This open-topped housing holds the 230 V electrics of a therapy chair, behind its column. The datum is the middle of the column-side face's top edge: x to the right, depth away from the column, drop downward.

A power supply, 84 × 52 × 24 mm, fixes inside the column-side wall with M3 screws at x ±33, drops 39 and 79. They come through an 8 mm plate on the column and then the wall, so they hold the housing too. A 96 × 64 mm board stands 5 mm off the supply, with leads 15 mm deep in front. The lid is 115 × 54 mm with 5 mm corners; its skirt is 1.15 mm thick and 3.15 deep, and its M3 screws sit at x ±32, drop 5.5. Two 10 mm force knobs reach the left side at depth 39.6, drops 48 and 70, each with seven settings 45 degrees apart.

Through the floor, as (x, depth), come an 8.5 mm cord guard (2, 36), an M12 gland (28, 26) and two M12 fuse holders, 26 mm long (12, 13 and 44, 14). Expect drips; 300 a year.

Mains inside calls for an insulating, flame-retardant shell, so it is ABS V0, injection moulded as one cup with 2.5 mm walls.

The rim takes the lid's 115 × 54 mm. Inside, 49 mm of depth holds 24 mm of supply, 5 of standoff, 1.6 of board and the leads. The cup is 124 mm deep: the supply ends at drop 85 and the fuse holders reach up to 98, which leaves 13 mm for wires between them.

Sides taper by 0.6 degrees to leave the mould. A lip 1 mm thick and 3 mm high stands on the rim, 1.3 mm in from the outside. The lid's skirt laps over it with 0.15 mm of play, so drips run off outside.

Floor holes lie in the direction of pull and are moulded. The column-side screw holes and the 10.5 mm knob holes lie across it and are drilled afterwards. A slide forms the seven marks round each knob, 0.3 mm deep.

The model, in CadQuery:

```python
"""Casing.

The origin is the middle of the rim, 27 mm from the brief's datum: x points right, y toward the column, z up.
Here the column-side wall leans by 0.6 degrees; CASING_AT sets it plumb in the chair, where y = 0 is the column's face and z = 0 the ground.
"""

import math
import cadquery as cq

CLEAR = {3: 3.4, 4: 4.5, 5: 5.5, 6: 6.6}  # ISO 273 clearance holes


def sin(degrees):
    return math.sin(math.radians(degrees))


def cos(degrees):
    return math.cos(math.radians(degrees))


def tan(degrees):
    return math.tan(math.radians(degrees))


WALL = 2.5
TICK_W = 0.7
TICK_DEEP = 0.3
BOARD_T = 1.6
CASING_W, CASING_D, CASING_H, CASING_R, CASING_DRAFT, CASING_Z = 115, 54, 124, 5, 0.6, 491
LAP_IN = 1.3
LAP_T = 1
LAP_H = 3
MOUNT_T = 8
CASING_AT = (cq.Location((0, -MOUNT_T, CASING_Z + CASING_H))
             * cq.Location((0, 0, 0), (1, 0, 0), CASING_DRAFT)
             * cq.Location((0, -CASING_D / 2, 0)))  # its seam; the wall at the column stands plumb
INLET, INLET_D, MAINS_INLET, GLAND_D = (2, 10), 8.5, (28, 0), 12  # hand switch cord, mains cord; here and in FUSES y runs away from the column
FUSES, FUSE_D = [(12, -13), (44, -12)], 12.5
DIAL_UP = (11, -11)
DIAL_D = 10
DIAL_PLAY = 0.5
DIAL_TICKS = 7
DIAL_TICK_R = (6, 8)
DIAL_STEP = 45
POT_AXIS = 6.5
LUG_X = (-32, 32)
LUG_SCREW = -5.5
SUPPLY_SIZE, SUPPLY_Z, SUPPLY_HOLES = (84, 52, 24), 556, [(x, z) for x in (-33, 33) for z in (-20, 20)]
SUPPLY_Y = -MOUNT_T - WALL
STANDOFF_L = 5
POT_Y = SUPPLY_Y - SUPPLY_SIZE[2] - STANDOFF_L - BOARD_T - POT_AXIS
DIALS = [(CASING_AT.inverse * cq.Location((0, POT_Y, SUPPLY_Z + up))).toTuple()[0] for up in DIAL_UP]
LUG_SCREW_Z = CASING_Z + CASING_H + LUG_SCREW


def casing_outline(inset):
    """The seam's outline moved in by the inset."""
    return (cq.Sketch()
            .rect(CASING_W - 2 * inset, CASING_D - 2 * inset)
            .vertices()
            .fillet(CASING_R - inset))


def casing_body(inset):
    return (cq.Workplane("XY")
            .placeSketch(casing_outline(inset))
            .extrude(inset - CASING_H, taper=CASING_DRAFT)
            .faces("<Z").edges()
            .fillet(3.2 - inset))


def casing_rim(inset, inner):
    """The lap along the seam, between the two insets."""
    outside = cq.Workplane("XY").placeSketch(casing_outline(inset)).extrude(LAP_H)
    inside = cq.Workplane("XY").placeSketch(casing_outline(inner)).extrude(LAP_H)
    return outside.cut(inside)


def dial_plane(at):
    """On the casing's left side: z points out of it, and x up."""
    _, y, z = at
    return cq.Plane(
        origin=(-CASING_W / 2 - z * tan(CASING_DRAFT), y, z),
        xDir=(-sin(CASING_DRAFT), 0, cos(CASING_DRAFT)),
        normal=(-cos(CASING_DRAFT), 0, -sin(CASING_DRAFT)),
    )


def casing_cup():
    """As moulded."""
    casing = casing_body(0).cut(casing_body(WALL)).union(casing_rim(LAP_IN, LAP_IN + LAP_T))
    floor = [(INLET, INLET_D), (MAINS_INLET, GLAND_D + 0.3), *[(at, FUSE_D) for at in FUSES]]
    for (x, y), d in floor:
        casing = casing.cut(
            cq.Workplane("XY", origin=(x, -y, -CASING_H)).circle(d / 2).extrude(WALL + 1)
        )
    for at in DIALS:
        ticks = (cq.Workplane(dial_plane(at))
                 .polarArray(sum(DIAL_TICK_R) / 2, -DIAL_STEP * (DIAL_TICKS // 2), DIAL_STEP * (DIAL_TICKS - 1), DIAL_TICKS)
                 .rect(DIAL_TICK_R[1] - DIAL_TICK_R[0], TICK_W)
                 .extrude(TICK_DEEP, both=True))
        casing = casing.cut(ticks)
    return casing


column_side = cq.Plane(CASING_AT.inverse * cq.Location(cq.Plane.named("XZ", (0, -MOUNT_T, 0))))
screw_holes = (cq.Workplane(column_side)
               .pushPoints([(x, SUPPLY_Z + z) for x, z in SUPPLY_HOLES] + [(x, LUG_SCREW_Z) for x in LUG_X])
               .circle(CLEAR[3] / 2)
               .extrude(4))
dial_holes = (cq.Workplane("YZ", origin=(-CASING_W / 2, 0, 0))
              .pushPoints([(y, z) for _, y, z in DIALS])
              .circle((DIAL_D + DIAL_PLAY) / 2)
              .extrude(WALL + 2))

result = casing_cup().cut(screw_holes).cut(dial_holes)
```
